- Encloses the last gear pair of a wheelchair's wheel drive, in grease, and carries the housing of the wheel's outer bearing.
- Datum: joint face and wheel axis.
- Wheel gear: 164 mm across, from 1.5 to 21.5 mm. Pinion: 44 mm across, 100 mm above; its shaft ends at 26.
- Drive plate at the joint, behind a card gasket squeezed to 0.5 mm: nine M5 threads, six at 90.5 mm from the wheel axis and three at 46.5 from the pinion's; two 5 mm dowels at ±90.5, standing 8.5 mm proud of the gasket.
- Bearing housing, fitted from inside: 74 mm pilot, 100 mm flange with its seat at 29.5, six M5 threads on 88.
- Wheel hub, 140 mm across, turns from 38.5 outward.
- M6 membrane vent.
- Load: 6.9 kN across the axis at 61.5.
- Mud and water; 100 a year.

The bearing housing must stand true to the gears, so accuracy decides the process. I mill the case from 6061-T6 plate, with joint face, 74 mm bore and dowel holes in one set-up.

The outline wraps both gears: 96 mm radius round the wheel gear and 52 round the pinion. An 11 mm wall takes the 5.5 mm screw holes and leaves 3 mm round the gear's teeth. One dowel has a round hole. The other has a slot 6 × 5.03 that points at it, so their distance is free.

The hub allows 38.5 mm. A 29.5 mm cavity and a 6 mm floor make 35.5 and leave 3 mm. The housing's screws lie behind the hub, so their heads are sunk flush. The nine case screws lie outside the hub's circle and can have ordinary heads.

The load acts 29 mm beyond the floor's middle: 200 N m, or about 1,500 N in the most loaded of six screws.

The housing's flange meets the floor metal to metal, and bare faces would let mud and water creep into the grease. I have the whole seat, also round the screw holes, coated with anaerobic flange sealant before the housing is screwed in. It fills only the faces' roughness, so the housing still stands true. Aluminium cures it slowly, so it goes on with its activator. The six screws are set in thread-locker, because their threads run through the flange.

The part in CadQuery (millimetres):

```python
"""Gear case."""

import math
import cadquery as cq

MODULE = 2
GEAR_TEETH = 80
PINION_TEETH = 20
CENTRES = MODULE * (GEAR_TEETH + PINION_TEETH) / 2
CASE_R, CASE_WALL, CASE_FLOOR, CASE_H = (96, 52), 11, 6, 35.5
HOUSING_D = 74
HOUSING_PCD = 88
DOWEL_SLOT = (1, 0.03)  # of each pair of dowels, one locates in a reamed hole and one clocks in a slot, so much longer and wider than it
CASE_DOWEL_DEEP = 10
VENT = (0, 128)
CLEAR = {3: 3.4, 4: 4.5, 5: 5.5, 6: 6.6, 8: 9, 10: 11, 12: 13}


def sin(degrees):
    return math.sin(math.radians(degrees))


def cos(degrees):
    return math.cos(math.radians(degrees))


def polar(r, degrees, start=(0, 0)):
    return (start[0] + r * cos(degrees), start[1] + r * sin(degrees))


def ring_of(r, count, first=0):
    return [polar(r, first + k * 360 / count) for k in range(count)]


def heading(a, b):
    return math.degrees(math.atan2(b[1] - a[1], b[0] - a[0]))


def belt(a, ra, b, rb):
    """Two circles and the straight flanks that join them."""
    way, spread = heading(a, b), math.degrees(math.acos((ra - rb) / math.dist(a, b)))
    return (
        cq.Workplane("XY")
        .moveTo(*polar(ra, way + spread, a))
        .threePointArc(polar(ra, way + 180, a), polar(ra, way - spread, a))
        .lineTo(*polar(rb, way - spread, b))
        .threePointArc(polar(rb, way, b), polar(rb, way + spread, b))
        .close()
    )


CASE_LINE = (CASE_R[0] - CASE_WALL / 2, CASE_R[1] - CASE_WALL / 2)
CASE_SCREWS = [polar(CASE_LINE[0], a) for a in (20, 160, 205, 248, 292, 335)] + [polar(CASE_LINE[1], a, (0, CENTRES)) for a in (28, 90, 152)]
CASE_DOWELS = [polar(CASE_LINE[0], a) for a in (0, 180)]


def dowel_slot(d, at, turn=0):
    """It points at the other dowel, so that their distance is free."""
    return cq.Workplane("XY").pushPoints([at]).slot2D(d + DOWEL_SLOT[0], d + DOWEL_SLOT[1], turn)


def sunk_head(d):
    return 2.24 * d + 0.1


def case_outline(inset=0):
    return belt((0, 0), CASE_R[0] - inset, (0, CENTRES), CASE_R[1] - inset)


HOUSING_SCREWS = ring_of(HOUSING_PCD / 2, 6)  # the housing's seat is coated with flange sealant, also round these holes

case = (
    case_outline()
    .extrude(CASE_H)
    .cut(case_outline(CASE_WALL).extrude(CASE_H - CASE_FLOOR))
    .cut(cq.Workplane("XY").circle(HOUSING_D / 2).extrude(CASE_H))
    .cut(cq.Workplane("XY").pushPoints(CASE_SCREWS).circle(CLEAR[5] / 2).extrude(CASE_H))
    .cut(cq.Workplane("XY").pushPoints(CASE_DOWELS).circle(2.4).extrude(CASE_DOWEL_DEEP + 2))
    .cut(cq.Workplane("XY").pushPoints(CASE_DOWELS[:1]).circle(2.5).extrude(CASE_DOWEL_DEEP))
    .cut(dowel_slot(5, CASE_DOWELS[1]).extrude(CASE_DOWEL_DEEP))
)
case = (
    case.faces(">Z")
    .workplane(origin=(0, 0, CASE_H))
    .pushPoints(HOUSING_SCREWS)
    .cskHole(CLEAR[5], sunk_head(5), 90)
)
case = case.faces(">Z").workplane(origin=(0, 0, CASE_H)).pushPoints([VENT]).hole(6)

result = case
```
